At the tail of a small quadcopter a T-shaped receiver antenna lies crosswise, held near its middle by one holder on each side. Design the left one.

Take the axis of the left rear standoff as datum, at the floor plate's top face: x to the left, y rearward, z up, in mm. The standoff is 5 across. Another part's sleeve, 8 across, stands on the holder at z 5 and needs a flat seat there. The antenna's axis runs along x at y 6, z 3.4. Its soft sleeve is 3.4 across and straight from x −4.5, where the feed block ends, to x 12. Beyond that it thins to a 1.3 wire with a free end.

In front, a transmitter's hot wall stands at y −6.2. The antenna weighs 2.5 g; a 200 g crash puts 2.5 N on each holder. 100 left-hand ones a year. Rubbery filament won't run on our printers.

With 2.5 N to carry, strength decides little. PETG prints without a tool, and the antenna's own soft sleeve supplies the give.

A collar 5 mm high, with a 5.3 mm bore and 8 mm outside, slips over the standoff and gives the next sleeve its seat. A short arm runs back from it to a closed eye, 4.5 mm long, from x −1.5 to 3. That keeps 3 mm away from the feed block.

The eye's bore is 3.2 mm for a 3.4 mm sleeve, with a ring inside that narrows it to 2.8. The ring bites into the soft sleeve and stops the antenna sliding sideways. The wall round the bore is 1.8 mm, but only 0.7 mm at its upper front, where the eye is cut back for the sleeve above. The wall behind the bore could carry the 2.5 N alone: 2.5 N × 2.5 mm on 4.5 × 1.8² / 6 = 2.4 mm³ gives 2.6 MPa, little for PETG.

The eye is taller than the collar, up to z 6.8, so it is cut back to a radius of 4.3 mm round the standoff, clear of the sleeve above. The underside is flat and is printed on the bed. The collar ends 2.2 mm from the hot wall; whether PETG stands that is to be tested.

The part in build123d (millimetres):

```python
"""Left antenna holder. About its standoff, standing on z = 0."""

from build123d import *

STANDOFF_D = 5
REAR_POST = (9, 60)
SLEEVE_D = 8
SLEEVE_PLAY = 0.3
HOLDER_H = 5
GRIP_D, BEAD_D, BEAD_R = 3.2, 2.8, 0.5  # the bore that squeezes the antenna's soft sleeve, with a ring inside
DIPOLE_Y, DIPOLE_H, EYE_D, EYE_X = 66, 3.4, 6.8, (7.5, 12)
UP = (Align.CENTER, Align.CENTER, Align.MIN)

x0, x1 = (x - REAR_POST[0] for x in EYE_X)
reach = DIPOLE_Y - REAR_POST[1]
with BuildPart() as holder:
    with BuildSketch(Plane.YZ.offset(x0)):
        with Locations((reach, DIPOLE_H)):
            Circle(EYE_D / 2)
        Polygon((0, 0), (reach + 1.5, 0), (reach + 3, 1.6), (reach, HOLDER_H), (0, HOLDER_H), align=None)
        with Locations((reach, DIPOLE_H)):
            Circle(GRIP_D / 2, mode=Mode.SUBTRACT)
    extrude(amount=x1 - x0)
    with Locations(Plane.YZ.offset((x0 + x1) / 2)), Locations((reach, DIPOLE_H)):
        Torus(BEAD_D / 2 + BEAD_R, BEAD_R)
    Cylinder(SLEEVE_D / 2, HOLDER_H, align=UP)
    with Locations((0, 0, HOLDER_H)):  # the next part's sleeve stands here
        Cylinder(SLEEVE_D / 2 + 0.3, EYE_D, align=UP, mode=Mode.SUBTRACT)
    Cylinder((STANDOFF_D + SLEEVE_PLAY) / 2, HOLDER_H, align=UP, mode=Mode.SUBTRACT)
    Cone((STANDOFF_D + SLEEVE_PLAY) / 2 + 0.4, (STANDOFF_D + SLEEVE_PLAY) / 2, 0.4, align=UP, mode=Mode.SUBTRACT)

result = holder.part
```
